- Slow end of a toy gearmotor's planetary reducer: collects the torque of three planets and passes it to a cross axle.
- Datum: the plane 0.2 mm ahead of the planets; z points to the output.
- The planets are 2.8 mm wide with 2.2 mm bores, on a 4.8 mm radius, evenly spaced. The ring's teeth leave 7.15 mm of radius.
- The housing has a shoulder at z = 2.0 and from there a plain bearing, 8.0 mm across, to z = 10.
- The axle is 4.8 mm over arms of 1.8 mm and reaches in to z = 2.4. A gear outside keeps it from sliding out.
- The stage before it has a 1.6 mm centre spigot that ends at z = 1.6 and needs a bearing here.
- 270 rpm, greased; 0.1 N m when stalled.
- Yearly need: 10,000.

Everything here either slides or carries torque, so I use acetal and mould disc, pins and hub in one piece.

The disc is 14.1 mm across and 1.8 thick, which leaves 0.2 mm to the shoulder. Three pins, 2 mm across and 2.8 long, carry the planets. Stalled, each takes 100/(3 × 4.8) = 6.9 N at 1.6 mm from the disc. That makes 11 N mm, or 14 MPa at the root.

The hub starts at 7.8 mm and tapers slightly, as a drafted journal in the 8.0 mm bearing. Its cross socket is clear in the outer half and grips by only 0.05 mm in the inner half. There the disc stiffens the wall, and a light grip is enough because the axle is kept in elsewhere. A 1.8 mm bore guides the spigot.

A flat on the rim takes the gate, so that its stub stays inside the disc's circle.

CAD program (CadQuery, mm):

```python
"""Output carrier."""

import math
import cadquery as cq

MODULE = 8
AXLE_D, AXLE_ARM = 4.8, 1.8
BEAM_T = 7.8
TIP_PLAY, FLANK_PLAY, TIP_FILLET = 0.2, 0.04, 0.2  # the rest of a cross hole is clear, so that its wall can spring oval
LEAD_IN = 0.3
DRAFT = 0.5
SLOPE = math.tan(math.radians(DRAFT))
MOTOR_END = 23.9
CAN_X = 4.7
CAN_BOSS = (6, 1.6)
FINE_MODULE = 0.4
SUN_TEETH = 11
PLANET_TEETH = 13
PLANET_W = 2.8
END_FLOAT = 0.2
RUNNING_PLAY = 0.2
RING_TIP_R = 7.15
PLANET_PIN_D, SPIGOT_D, CARRIER_T, OUTPUT_T, OUTPUT_D = 2, 1.6, 1.2, 1.8, 7.8
OUTPUT_GRIP = 0.05  # the output's socket is stiff beside its plate and grips less; the pinion keeps the axle in
STUB_ROOM = 0.5  # depth of the flat at the gate on the rim
ORBIT = FINE_MODULE * (SUN_TEETH + PLANET_TEETH) / 2
STAGE_X = CAN_X + CAN_BOSS[1] + END_FLOAT
STAGE_PITCH = PLANET_W + CARRIER_T + 2 * END_FLOAT
RING_SEAT_X = STAGE_X + STAGE_PITCH + PLANET_W + END_FLOAT


def cross_hole(z, depth, grip):
    """Grips the tips of the two arms along x; the flanks carry the torque."""
    plane = cq.Workplane("XY", origin=(0, 0, z))
    jaws = (
        plane.rect(2 * AXLE_D, AXLE_ARM + FLANK_PLAY).extrude(-depth)
        .intersect(plane.circle((AXLE_D - grip) / 2).extrude(-depth))
    )
    section = (
        plane.rect(AXLE_ARM + FLANK_PLAY, 2 * AXLE_D).extrude(-depth)
        .intersect(plane.circle((AXLE_D + TIP_PLAY) / 2).extrude(-depth))
        .edges("|Z").fillet(TIP_FILLET)
    )
    return section.union(jaws)


def carrier_plate(thickness):
    """A disc on z = 0 with three planet pins below it."""
    pins = (
        cq.Workplane("XY", origin=(0, 0, -PLANET_W))
        .polarArray(ORBIT, 0, 360, 3)
        .circle(PLANET_PIN_D / 2)
        .extrude(PLANET_W)
        .faces("<Z").edges().chamfer(LEAD_IN)
    )
    return cq.Workplane("XY").circle(RING_TIP_R - RUNNING_PLAY / 2).extrude(thickness).union(pins)


length, grip_l = MOTOR_END - 0.1 - RING_SEAT_X, MODULE / 2

# A flat on the rim keeps the gate's stub off the ring's teeth
flat = (
    cq.Workplane("XY")
    .box(1, 2 * RING_TIP_R, OUTPUT_T, centered=(False, True, False))
    .translate((RUNNING_PLAY / 2 + STUB_ROOM - RING_TIP_R - 1, 0, 0))
)
output = (
    cq.Workplane(obj=cq.Solid.makeCone(OUTPUT_D / 2, OUTPUT_D / 2 - length * SLOPE, length))
    .faces(">Z").edges().chamfer(LEAD_IN)
)
carrier = carrier_plate(OUTPUT_T).cut(flat).union(output)

# The socket grips in its inner half
carrier = carrier.cut(cross_hole(length, BEAM_T - grip_l, -TIP_PLAY / 2))
mouth = carrier.faces(">Z").val().innerWires()[0].Edges()
carrier = carrier.newObject(mouth).chamfer(LEAD_IN)
carrier = carrier.cut(cross_hole(length + grip_l - BEAM_T, grip_l - 0.1, OUTPUT_GRIP))
carrier = carrier.cut(cq.Workplane("XY").circle((SPIGOT_D + RUNNING_PLAY) / 2).extrude(length))

result = carrier
```
